On a robot's back, this part joins circuit board, power switch and cable looms to the battery box. Datum: on the box's flat rear face, at the board's centre; y up, z rearward; mm.

- Box face: x ±32, y -39 to 29. It is ABS and can't be drilled, with cells behind it.
- Board: 54 x 58, underside at z 9. 2.2 holes at (±23, 25) and (±18, -25), for 2 x 6 screws. Battery leads 1.6 thick run behind it.
- Rocker switch: faces rearward, centre y -45, panel face z 32.5. Cut-out 19.2 x 13, panel 0.8 to 2.5, body 12.5 deep, then 7.5 tabs. It snaps in by wedges at its ends.
- A bar lies below y -56.
- Two looms come down at x ±16 and are tied at y 33, z 24.5 to 36, with ties 2.5 x 1.
- Switch press: 10 N. 100 a year.

Since the box can't be drilled, the mount is a 2 mm plate with a broad face for glue. Four posts, 6 across, stand 7 mm above it. They put the board at z 9 and leave a gap that the battery leads pass through.

The switch sits in a well below the board. Its opening is 19.4 x 13, with 2 mm walls. Windows in the end walls leave a 1.6 mm edge for the wedges to snap behind, and another opening lets the wires in. The well ends at y -53.5, clear of the bar. It hangs past the box's lower edge, so a 10 N press acts about 6 mm out; ribs 6 high stiffen the plate there.

Two posts rise to z 24.5 at x ±16, each with an eye for a cable tie, and ribs brace their roots. Windows in the plate save material.

PLA is printed flat with the posts up.

The model, in CadQuery:

```python
"""Board mount, modelled on the brief's datum.

Constants in _Y, _YS and _Z are places in the robot instead: y rearward, z up from the floor.
The datum lies there at y = MOUNT_Y, z = BOARD_Z.
"""

import cadquery as cq

LEFT, RIGHT = 1, -1
SIDES = (LEFT, RIGHT)
WALL = 2  # plate, well and ribs
LEAD_IN = 0.4
BAY_Y = 17
PILOT_D = 1.6
SHORT = 6
TIP_ROOM = 0.8
PCB_T = 1.6
TIE_W, TIE_T = 2.5, 1
BOX_H = 18.5
ROCKER_SWITCH_CUT_L = 19.2  # cut-out length
ROCKER_SWITCH_CUT_W = 13  # cut-out width
ROCKER_SWITCH_TABS = [[0, 0], [7, 0]]  # tabs' places, x and y
SWITCH_Y, SWITCH_Z = 68, 26  # its panel faces backward under the board, clear of the leads
SWITCH_CUT, SWITCH_PANEL = (ROCKER_SWITCH_CUT_L + 0.2, ROCKER_SWITCH_CUT_W), 1.6
BOARD_W, BOARD_L, BOARD_R, BOARD_Z = 54, 58, 2, 71
POST_H, POST_D = 7, 6
MOUNT_Y = BAY_Y + BOX_H
BOARD_HOLES = [(x, y) for half, y in ((23, 25), (18, -25)) for x in (-half, half)]  # the wider pair at the top
MOUNT_RIB_H, MOUNT_WINDOW = 6, 7.5  # ribs behind the switch's well; windows in it for the switch's wedges
LOOM_Z, LOOM_POST, LOOM_YS, LOOM_BAR = 104, (6, 7), (60, 71.4), 3.5  # the leads are tied to an eye above each column of plugs
HEADER_X = 16
ON_FLOOR = (True, True, False)


def block(length, width, height, place=(0, 0, 0), radius=0):
    """A box standing on its place, its upright edges rounded on demand."""
    body = cq.Workplane("XY").box(length, width, height, centered=ON_FLOOR)
    if radius:
        body = body.edges("|Z").fillet(radius)
    return body.translate(place)


def between(u0, u1, v0, v1, height, radius=0):
    """A block on the floor by its edges."""
    return block(abs(u1 - u0), abs(v1 - v0), height, ((u0 + u1) / 2, (v0 + v1) / 2, 0), radius)


well_y, well_top, loom_y = SWITCH_Z - BOARD_Z, SWITCH_Y - MOUNT_Y, LOOM_Z - BOARD_Z
well_l, well_w = [size + 2 * WALL for size in SWITCH_CUT]
tab_x = ROCKER_SWITCH_TABS[1][0]

mount = block(BOARD_W, BOARD_L, WALL, radius=2 * BOARD_R)
mount = mount.union(between(-well_l / 2, well_l / 2, well_y, 0, WALL))
for s in SIDES:
    mount = mount.union(
        between(s * HEADER_X - LOOM_POST[0], s * HEADER_X + LOOM_POST[0], 0, loom_y + LOOM_POST[1] / 2, WALL, BOARD_R)
    )
for s in SIDES:
    mount = mount.cut(
        block(SWITCH_CUT[0], BOARD_L / 3 - 2, WALL, (0, s * (BOARD_L / 2 - 6) / 2, 0), BOARD_R)
    )

mount = mount.union(cq.Workplane("XY").pushPoints(BOARD_HOLES).circle(POST_D / 2).extrude(WALL + POST_H))
mount = (
    mount.copyWorkplane(cq.Workplane("XY", origin=(0, 0, WALL + POST_H)))
    .pushPoints(BOARD_HOLES)
    .hole(PILOT_D, SHORT - PCB_T + TIP_ROOM)
)

for s in SIDES:  # ribs behind the switch's well and the looms' posts
    mount = mount.union(between(s * (well_l / 2 - WALL), s * well_l / 2, well_y, 0, MOUNT_RIB_H))
    mount = mount.union(between(s * HEADER_X - WALL / 2, s * HEADER_X + WALL / 2, 0, loom_y, MOUNT_RIB_H))

# well for the switch, with windows for its wedges and its wires
mount = (
    mount.union(block(well_l, well_w, well_top, (0, well_y, 0)))
    .cut(block(*SWITCH_CUT, well_top, (0, well_y, WALL)))
    .cut(block(well_l, MOUNT_WINDOW, MOUNT_WINDOW, (0, well_y, well_top - SWITCH_PANEL - MOUNT_WINDOW)))
    .cut(block(tab_x + 2 * WALL, well_w, POST_H, (tab_x / 2, well_y + well_w / 2, WALL)))
)

eye_h = TIE_T + 2 * LEAD_IN
for s in SIDES:  # posts with an eye for the looms' ties
    mount = mount.union(block(*LOOM_POST, LOOM_YS[0] - MOUNT_Y, (s * HEADER_X, loom_y, 0))).cut(
        block(
            LOOM_POST[0],
            TIE_W + 2 * LEAD_IN,
            eye_h,
            (s * HEADER_X, loom_y, LOOM_YS[0] - LOOM_BAR - MOUNT_Y - eye_h),
        )
    )

result = mount
```
